Closes the top and sides of a server power supply that slides into a bay 83.5 × 41.5 mm. Datum: rear face x = 0, centreline y = 0 (right positive, seen from the front), underside z = 0.

- Body's side walls: outer faces at y ±40.66. M3 threads in them at z 23.6: x 7 both sides, x 146 left, x 112 right.
- The right wall rises to z 41 from x 14.5 to 29.5 and from x 121 forwards.
- Rear wall: top at z 40.24, notched down to 37.5 from y 2.9 to 8.3. A wire opening from y −34 to −10 is open at the top and must be closed down to about z 38.
- Front wall: inner face x 152.24, top z 41.
- A fan fills x 131.4 to 151.4, y −1 to 39, up to z 41.
- It must conduct to the body, and goes on last, from above.
- 20,000 a year.

With the fan's top already at 41 mm and the bay at 41.5, no sheet fits above it. The cover is therefore cut away round the fan, 0.5 mm clear behind and beside it.

It is 0.76 mm DC01 steel, complete from a progressive die and nickel-plated so that the lapped walls conduct. The skirts pass the body's walls with 0.08 mm a side and make the case 83 mm wide. That leaves 0.25 mm a side in the bay, so the four screws must lie flush: the countersinks are 0.55 mm deep, within the sheet, for thin-head screws.

Three tabs fold down. One drops into the rear notch with 0.3 mm a side; a wide one closes the wire opening down to z 37.8; the third goes behind the front wall with 0.3 mm of play. On the right the top corner is left open from x 14 to 30, and the skirt ends at x 120, where the body's wall rises.

CAD program (FreeCAD, mm):

```python
"""Cover."""

import math

import FreeCAD as App
import Part
from FreeCAD import Vector

L, W, H = 153, 83, 41
T, R = 0.76, 0.6  # sheet, inside radius of its bends
B = T + R  # what a bend takes of each leg
GAP, PLAY = 0.08, 0.3  # between sheets that lap and spring, and beside a cut edge
SIDE = W / 2 - T - GAP  # outside of the tray's side walls
FRONT = L - T  # inside of the front wall
SKIRT_Z = 8  # lower edge of the cover's skirts
SLOT_X, SKIRT_END = (14, 30), 120  # where the wall on the fan's side shows through the cover
REAR_TAB, FRONT_TAB, WIRE_TAB = (3.2, 8), (-16, -11), (-33.4, -10.6)  # tabs of the cover, y from and to
TAB_Z, RELIEF = 37.8, 1.2
COVER_SCREW_Z = 23.6
COVER_SCREWS = [(7, -1), (L - 7, -1), (7, 1), (112, 1)]  # x and side
CSK_D = 5.2
CSK_HOLE = 4.1
FAN = 40
FAN_DEPTH = 20
FAN_Y = 19
FAN_X = FRONT - GAP - T  # the fan's front face


def bend(start, end, leg_a, leg_b, t=T, r=R):
    """A square bend along the outer corner from start to end; the legs leave it along leg_a and leg_b."""
    centre = start + (leg_a + leg_b) * (r + t)
    diagonal = (leg_a + leg_b) * -math.sqrt(0.5)
    outer_a, outer_b = centre - leg_a * (r + t), centre - leg_b * (r + t)
    inner_a, inner_b = centre - leg_a * r, centre - leg_b * r
    profile = Part.Wire([
        Part.Arc(outer_a, centre + diagonal * (r + t), outer_b).toShape(),
        Part.LineSegment(outer_b, inner_b).toShape(),
        Part.Arc(inner_b, centre + diagonal * r, inner_a).toShape(),
        Part.LineSegment(inner_a, outer_a).toShape(),
    ])
    return Part.Face(profile).extrude(end - start)


def upright_edges(shape, x0, y0, x1, y1):
    """The vertical edges of shape that stand between the corners (x0, y0) and (x1, y1)."""
    box = App.BoundBox(x0, y0, 0, x1, y1, H + 1)
    return [e for e in shape.Edges if e.BoundBox.ZLength > T / 2 and box.isInside(e.CenterOfMass)]


half, nose = W / 2 - B, FRONT - PLAY  # half the flat top, its front edge
cut_x, cut_y, inset = FAN_X - FAN_DEPTH - 0.5, FAN_Y - FAN / 2 - 0.5, SIDE - T - PLAY
tabs = [(0, 1, REAR_TAB), (0, 1, WIRE_TAB), (nose, -1, FRONT_TAB)]

outline = [
    (0, -half), (nose, -half), (nose, cut_y), (cut_x, cut_y), (cut_x, inset), (SKIRT_END, inset), (SKIRT_END, half),
    (SLOT_X[1], half), (SLOT_X[1], inset), (SLOT_X[0], inset), (SLOT_X[0], half), (0, half), (0, -half),
]
cover = Part.Face(Part.makePolygon([Vector(x, y, H - T) for x, y in outline])).extrude(Vector(0, 0, T))
# corners around the fan, then those beside the skirt
cover = cover.makeFillet(0.5, upright_edges(cover, cut_x - 1, cut_y - 1, L, W / 2))
cover = cover.makeFillet(0.3, upright_edges(cover, SLOT_X[0] - 1, inset - 0.1, SKIRT_END + 1, inset + 0.1))

parts = []
for x, way, (y0, y1) in tabs:
    # notch for the bend, with a round relief at each end
    outside, inside = x - way * B, x + way * B
    tip = inside + way * RELIEF / 2
    p = [
        Vector(px, py, H - T)
        for px, py in [
            (outside, y0 - RELIEF), (inside, y0 - RELIEF), (tip, y0 - RELIEF / 2), (inside, y0),
            (inside, y1), (tip, y1 + RELIEF / 2), (inside, y1 + RELIEF), (outside, y1 + RELIEF),
        ]
    ]
    notch = Part.Wire([
        Part.LineSegment(p[0], p[1]).toShape(),
        Part.Arc(p[1], p[2], p[3]).toShape(),
        Part.LineSegment(p[3], p[4]).toShape(),
        Part.Arc(p[4], p[5], p[6]).toShape(),
        Part.LineSegment(p[6], p[7]).toShape(),
        Part.LineSegment(p[7], p[0]).toShape(),
    ])
    cover = cover.cut(Part.Face(notch).extrude(Vector(0, 0, T)))

    tab = Part.makeBox(T, y1 - y0, H - B - TAB_Z, Vector(min(x, x + way * T), y0, TAB_Z))
    corners = [e for e in tab.Edges if e.BoundBox.ZMax < TAB_Z + 0.1 and e.BoundBox.YLength < 0.1]
    parts.append(tab.makeFillet(0.6, corners))
    parts.append(bend(Vector(x, y0, H), Vector(x, y1, H), Vector(way, 0, 0), Vector(0, 0, -1)))

for side, spans in ((-1, [(0, nose)]), (1, [(0, SLOT_X[0]), (SLOT_X[1], SKIRT_END)])):
    y = side * W / 2
    skirt = Part.makeBox(spans[-1][1], T, H - B - SKIRT_Z, Vector(0, min(y, y - side * T), SKIRT_Z))
    corners = [e for e in skirt.Edges if e.BoundBox.ZMax < SKIRT_Z + 0.1 and e.BoundBox.XLength < 0.1]
    parts.append(skirt.makeFillet(1, corners))
    for x0, x1 in spans:
        parts.append(bend(Vector(x0, y, H), Vector(x1, y, H), Vector(0, -side, 0), Vector(0, 0, -1)))

cover = cover.multiFuse(parts).removeSplitter()

for x, side in COVER_SCREWS:
    head, inward = Vector(x, side * W / 2, COVER_SCREW_Z), Vector(0, -side, 0)
    cover = cover.cut(Part.makeCylinder(CSK_HOLE / 2, 2 * T, head, inward))
    cover = cover.cut(Part.makeCone(CSK_D / 2, 0, CSK_D / 2, head, inward))

result = cover
Part.show(result)
```
